- Job: the turning output ring of a robot's base reducer. Datum: joint axis, z = 0 on top of the fixed servo mount and housing, both below.
- Two cycloid discs, z 11.2 to 22.8, roll inside it. They need 36 round pins Ø4.5 on radius 41.
- Bearing 50 x 62 x 6 at z 3 to 9; its outer ring turns with this part. A second one sits 21 mm higher, in the column. Under the lower one's inner ring a fixed collar, Ø53.4, rises from the servo mount to z 3.
- Column: foot Ø100 on z 24, six M3 threads on radius 45 from 0°, and a hole and a slot, 3.2 wide and 5.2 deep, for 3 mm dowels at (-31.8, ±31.8).
- An index mark at 90°, at the lower edge.
- Torque 24.7 N m steady, 74 N m peak; tipping 22 N m.
- Greased, indoors. 50 needed a year.

Pins, bearing seat and column joint must share one axis, so they are one piece: a PLA print standing with its opening up, which makes each pin an upright column of the wall.

The drum is Ø100 and runs from z 0.6, clear of the fixed parts, to z 24. The pins are half sunk in the wall behind them. That wall is cored between screws and dowels, with 2.4 mm left on each side.

Tipping puts 22 / 0.021 = 1,050 N on the bearing. Over 62 x 6 mm that is 2.8 MPa, low for PLA, but the fit matters, so the seat is milled to Ø61.94. A lip under it stops the outer ring.

Two dowels, pressed into Ø2.97 holes, place the column. The six screws come from below through Ø3.6 holes and only clamp. The floor is pocketed from below between 10 mm ribs that hold the screw heads.

CAD program (CadQuery, mm):

```python
"""Base drum."""

from math import cos, radians, sin
import cadquery as cq

PRESS = 0.06  # on the diameter, at the seats and journals of printed pieces, which are milled to size; shoulders keep each bearing in
REAMED_PRESS = 0.03
LEAD = 0.4  # lead-in of seats, pockets and spigots
SKIN = 2.4
SCREW_RIB = 10
SMALLEST_CELL = 60
M3_HEAD = 6.2
M3_COARSE = 3.6
DOWEL_D = 3
DOWEL_L = 10
MAIN_BEARING = (50, 62, 6)  # 6710
MAIN_SEAT = MAIN_BEARING[1] - PRESS
MARK_W, MARK_DEPTH, MARK_L = 1, 0.6, 6  # index marks, in line when the arm stands straight up
DRUM_D = 100
RING_PINS, RING_R, PIN_D = 36, 41, 4.5  # 35 lobes, 36 to 1
DRUM_GAP = 0.6
REAR_Z = 3
LID_Z = 24
MAIN_LIP = 60
LID_R = 45
LID_DOWEL_TURN = 135
LID_DOWELS = [(LID_R * cos(radians(LID_DOWEL_TURN)), side * LID_R * sin(radians(LID_DOWEL_TURN))) for side in (-1, 1)]
RING_POCKETS = (33.5, 47)  # radii of the pockets in the floor
BASE_SCREW_SEAT = 5

floor = REAR_Z + MAIN_BEARING[2]
bore_r = RING_R - PIN_D / 2 - 0.5
bore_lead = 1.5


def sectors(inner, outer, rib, count, a, b):
    """A ring of pockets between radial ribs, from a up to b."""
    plane = cq.Workplane("XY", origin=(0, 0, a))
    ribs = plane.polarArray((inner + outer) / 2, 0, 360, count).rect(2 * (outer - inner), rib).extrude(b - a)
    return plane.circle(outer).circle(inner).extrude(b - a).cut(ribs)


def base_joint_cells(inner, outer, a, b):
    """Pockets between the six screws and the two dowels that join base drum and column."""
    dowel_walls = cq.Workplane("XY", origin=(0, 0, a)).pushPoints(LID_DOWELS).circle(0.75 * SCREW_RIB).extrude(b - a)
    cells = sectors(inner, outer, SCREW_RIB, 6, a, b).cut(dowel_walls)
    return cells.solids().filter(lambda cell: cell.Volume() > SMALLEST_CELL * (b - a))


# The drum with its rear bearing seat
drum = (
    cq.Workplane("XZ")
    .polyline([
        (MAIN_LIP / 2, DRUM_GAP),
        (DRUM_D / 2 - LEAD, DRUM_GAP),
        (DRUM_D / 2, DRUM_GAP + LEAD),
        (DRUM_D / 2, LID_Z),
        (bore_r + bore_lead, LID_Z),
        (bore_r, LID_Z - bore_lead),
        (bore_r, floor),
        (MAIN_SEAT / 2 + LEAD, floor),
        (MAIN_SEAT / 2, floor - LEAD),
        (MAIN_SEAT / 2, REAR_Z),
        (MAIN_LIP / 2, REAR_Z),
    ])
    .close()
    .revolve(360, (0, 0), (0, 1))
)

# Ring of pins
inside = cq.Workplane("XY", origin=(0, 0, floor))
pins = inside.polarArray(RING_R, 0, 360, RING_PINS).circle(PIN_D / 2).extrude(LID_Z - floor)
drum = drum.cut(inside.circle(RING_R).extrude(LID_Z - floor).cut(pins))

# Pockets in the floor, and two holes for the column's dowels
drum = drum.cut(sectors(*RING_POCKETS, SCREW_RIB, 6, DRUM_GAP, floor - SKIN))
drum = (
    drum.faces(">Z").workplane(origin=(0, 0, 0))
    .pushPoints(LID_DOWELS)
    .hole(DOWEL_D - REAMED_PRESS, DOWEL_L / 2)
)

drum = drum.cut(base_joint_cells(RING_R + SKIN, DRUM_D / 2 - SKIN, floor, LID_Z))
drum = (
    drum.faces("<Z").workplane(origin=(0, 0, 0))
    .polarArray(LID_R, 0, 360, 6)
    .cboreHole(M3_COARSE, M3_HEAD, BASE_SCREW_SEAT - DRUM_GAP)
)

# A notch in the drum's side
index_mark = (
    cq.Workplane("XY", origin=(0, DRUM_D / 2, DRUM_GAP))
    .rect(MARK_W, 2 * MARK_DEPTH)
    .extrude(MARK_L)
)
drum = drum.cut(index_mark)

result = drum
```
